- One of four rotors that lift a 14 g indoor quadcopter; this one turns anticlockwise seen from above.
- Datum: top face of the motor can, on the shaft axis.
- Shaft: 0.8 dia., plain, standing 4.5 proud. A parent must be able to pull the propeller off and push a new one on.
- Motor: 0.2 mN·m at 47,000 rpm.
- Motor collar: its roof reaches 0.95 above the datum, with a 3.9 hole round the shaft.
- Neighbouring rotors: axes 31.8 away, same height.
- Nothing may stand more than 7.9 above the datum.
- It strikes walls and furniture at speed.
- 1,000,000 a year.

With axes 31.8 mm apart, a 30 mm disc leaves 1.8 mm to its neighbour. Injection-moulded PA6 is chosen because it takes knocks in thin sections.

The two blades are cambered and twisted to about 15 mm pitch, up to 4.7 mm wide. Thickness falls from 1 mm at the root through 0.7 and 0.6 mm to 0.3 mm at the tip. At full speed about 0.03 g at 8 mm radius pulls 6 N on 1.4 mm² at the hub, only about 4 MPa; impact is the harder case and is to be tested.

The 3 mm hub narrows to 2.8 mm at its foot, turns inside the collar's hole with at least 0.53 mm all round, and carries the blades near its top, clear of the roof. Its bore is 4 mm deep, so it stops on the shaft's end and keeps the hub 0.5 mm off the motor. Three flats bite 0.05 mm into the shaft, a funnel guides it in, and a 0.4 mm hole lets the air out.

The part in build123d (millimetres):

```python
"""Propeller CCW. Its origin is the middle of the hub's lower face, 0.5 above the top face of the motor can."""

import math
from build123d import *

SHAFT_D, SHAFT_L = 0.8, 4.5
BITE = 0.05  # how far the flats of the press fit stand into the shaft
PROP_D, HUB_D, HUB_H, HUB_GAP, HUB_VENT, BLADE_Z = 30, 3, 5, 0.5, 0.4, 3.4
BLADE_PITCH, BLADE_CAMBER, BLADE_EDGE = 15, 0.03, 0.22
BLADE_ROWS = [(1, 0.8, -0.8, 1), (3, 1.2, -1.5, 0.8), (6, 1.9, -2.3, 0.7), (9, 2.2, -2.5, 0.7), (12, 1.8, -2, 0.6), (14, 1.1, -1.2, 0.5), (PROP_D / 2, 0.3, -0.3, 0.3)]
AEROFOIL = [(0.03, 0.45), (0.12, 0.85), (0.3, 1), (0.55, 0.96), (0.8, 0.66)]  # share of the chord behind the round nose, and of the thickness


def lobed_bore(d, play):
    """A bore that grips a shaft of diameter d on three flats, and leaves it play between them."""
    with BuildSketch() as sketch:
        Circle(d / 2 + play)
        RegularPolygon(d / 2 - BITE, 3, major_radius=False, rotation=180, mode=Mode.INTERSECT)
    return sketch.sketch


def blade_line(radius, y, lift=0):
    """A point of the twisted, cambered middle surface of a blade that turns anticlockwise."""
    slope = BLADE_PITCH / (2 * math.pi * math.hypot(radius, 4))
    return Vector(radius, y, BLADE_Z + slope * y - BLADE_CAMBER * y * y + lift)


def aerofoil(radius, lead, trail, thickness):
    """A section of the blade, from its fine trailing edge over the back, round the nose and back along the face."""
    rows = [(share, thickness * full) for share, full in AEROFOIL] + [(1, BLADE_EDGE)]
    back, face = ([blade_line(radius, lead + (trail - lead) * share, side * thick / 2) for share, thick in rows] for side in (1, -1))
    steps = [math.sqrt(share) for share, _ in rows]
    skin = Edge.make_spline([*back[::-1], blade_line(radius, lead), *face], parameters=[1 - s for s in steps[::-1]] + [1] + [1 + s for s in steps])
    return Face(Wire([skin, Edge.make_line(face[-1], back[-1])]))


with BuildPart() as blade:
    loft([aerofoil(*row) for row in BLADE_ROWS])
with BuildPart() as part:
    with BuildSketch(Plane.XZ):
        with BuildLine():
            Polyline((0.6, HUB_H), (HUB_VENT / 2, HUB_H), (HUB_VENT / 2, 0.5), (SHAFT_D / 2 + 0.2, 0), (HUB_D / 2 - 0.1, 0), (HUB_D / 2, BLADE_Z - 0.9), (HUB_D / 2, HUB_H - 1))
            RadiusArc((HUB_D / 2, HUB_H - 1), (0.6, HUB_H), -1.05)
        make_face()
    revolve(axis=Axis.Z)
    with PolarLocations(0, 2, 0):
        add(blade.part)
    # The end of the bore stops on the shaft, and keeps the hub off the motor
    extrude(lobed_bore(SHAFT_D, 0.04), amount=SHAFT_L - HUB_GAP, mode=Mode.SUBTRACT)

result = part.part
```
